- Joins shaft, magnet ring and propeller in an outer-rotor drone motor.
- Datum: shaft axis; z up from the motor's mounting face; mm.
- Shaft: ground seat 6.035 in diameter, above a 7.6 collar whose top is at z = 15.5. The shaft must not turn in the cap when the propeller's lock nut is driven.
- Steel ring: 31.2 bore, 33.2 outside, top at z = 14.8.
- Fourteen magnets, 5.4 wide, line the ring at even pitch from radius 14.2 outward. Their tops are at z = 13.
- Stator: radius 14; coils reach up to z = 14.8 and need cooling air.
- Propeller: plastic hub, 13 across, clamped down at z = 20; it must not slip.
- Duty: 21,500 rpm, 0.30 N m peak.
- 1,200 a year.

At 21,500 rpm everything must run true, so bore, spigot and propeller seat are turned on one axis from 7075-T6. Windows, notches and grooves are milled afterwards. The 6 mm bore is pressed on the 6.035 mm shaft seat down to the collar.

A spigot of 31.23 mm presses into the ring. It reaches down to z = 11, past the magnets' tops, and there it is cut into 14 notches 5.5 mm wide. Each magnet drops into a notch, so the pitch needs no jig. The spigot's inside clears the stator by 0.4 mm, and the web clears the coils by 0.7 mm.

Six windows let air through to the coils and leave spokes 2 mm wide. Peak torque puts 300 / 13.8 / 6 = 3.6 N on the outer end of each spoke. Over 7.2 mm that bends its thinnest section, 1.7 mm high, by under 25 MPa.

The 11 mm propeller seat has twelve radial grooves 0.4 mm deep, which bite into the hub.

The part in build123d (millimetres):

```python
"""Bell cap."""

import math
from build123d import *

BELL_D, RING_BORE, RING_Z = 33.2, 31.2, (5, 14.8)
STATOR_Z = 6
STATOR_H = 7
POLES = 14
MAGNET_NOTCH, MAGNET_TOOTH = 5.5, 2  # the cap's spigot ends in a comb that sets the magnets on their pitch
SEAT_GROOVES, SEAT_GROOVE = 12, 0.4  # radial vees, so that the seat bites into the propeller's hub
BEARING = (6, 12, 4)  # MR126ZZ
CAP_UNDER, CAP_TOP, CAP_WINDOW, SPOKES, SPOKE_W = 15.5, 20, (6.6, 13.8, 1.6), 6, 2
RING_PRESS = 0.03
DOWN = (Align.CENTER, Align.CENTER, Align.MAX)


def rounded(corners):
    """A polygon through (x, y, corner radius)."""
    area = sum(a[0] * b[1] - b[0] * a[1] for a, b in zip(corners, corners[1:] + corners[:1]))
    with BuildSketch(mode=Mode.PRIVATE) as sketch:
        Polygon(*[c[:2] for c in corners[::1 if area > 0 else -1]], align=None)
        for x, y, radius in (c for c in corners if c[2:] and c[2]):
            fillet(sketch.vertices().sort_by_distance((x, y, 0))[0], radius)
    return sketch.sketch


def section(profile):
    """A (radius, z) profile, ready to revolve about z."""
    return Plane.XZ * rounded(profile)


MAGNET_TOP, SPIGOT_R = STATOR_Z + STATOR_H, (RING_BORE + RING_PRESS) / 2
CAP_PROFILE = [(BEARING[0] / 2 + 0.3, CAP_UNDER), (13.8, CAP_UNDER), (14.4, CAP_UNDER - 0.6), (14.4, MAGNET_TOP - MAGNET_TOOTH),
               (RING_BORE / 2 - 0.3, MAGNET_TOP - MAGNET_TOOTH), (SPIGOT_R, MAGNET_TOP - MAGNET_TOOTH + 0.3), (SPIGOT_R, RING_Z[1]),
               (BELL_D / 2, RING_Z[1]), (BELL_D / 2, 16), (BELL_D / 2 - 1, 17), (7.5, 18), (5.5, CAP_TOP), (BEARING[0] / 2, CAP_TOP), (BEARING[0] / 2, CAP_UNDER + 0.3)]


def cap_window():
    """One of the windows between the spokes, about +x."""
    inner, outer, corner = CAP_WINDOW
    half = math.pi / SPOKES
    apex = SPOKE_W / 2 / math.sin(half)
    with BuildSketch(mode=Mode.PRIVATE) as sketch:
        Polygon((apex, 0), (apex + 20, -20 * math.tan(half)), (apex + 20, 20 * math.tan(half)), align=None)
        Circle(outer, mode=Mode.INTERSECT)
        Circle(inner, mode=Mode.SUBTRACT)
        fillet(sketch.vertices(), corner)
    return sketch.sketch


with BuildPart() as part:
    revolve(section(CAP_PROFILE), Axis.Z)
    for k in range(SPOKES):
        extrude(Rot(0, 0, k * 360 / SPOKES) * cap_window(), CAP_TOP, mode=Mode.SUBTRACT)
    with Locations((0, 0, MAGNET_TOP)), PolarLocations(RING_BORE / 2, POLES):
        Box(4, MAGNET_NOTCH, MAGNET_TOOTH, align=DOWN, mode=Mode.SUBTRACT)
    vee = Plane.YZ * rounded([(0, CAP_TOP - SEAT_GROOVE), (SEAT_GROOVE, CAP_TOP), (-SEAT_GROOVE, CAP_TOP)])
    for k in range(SEAT_GROOVES):
        extrude(Rot(0, 0, k * 360 / SEAT_GROOVES) * vee, CAP_WINDOW[0], mode=Mode.SUBTRACT)

result = part.part
```
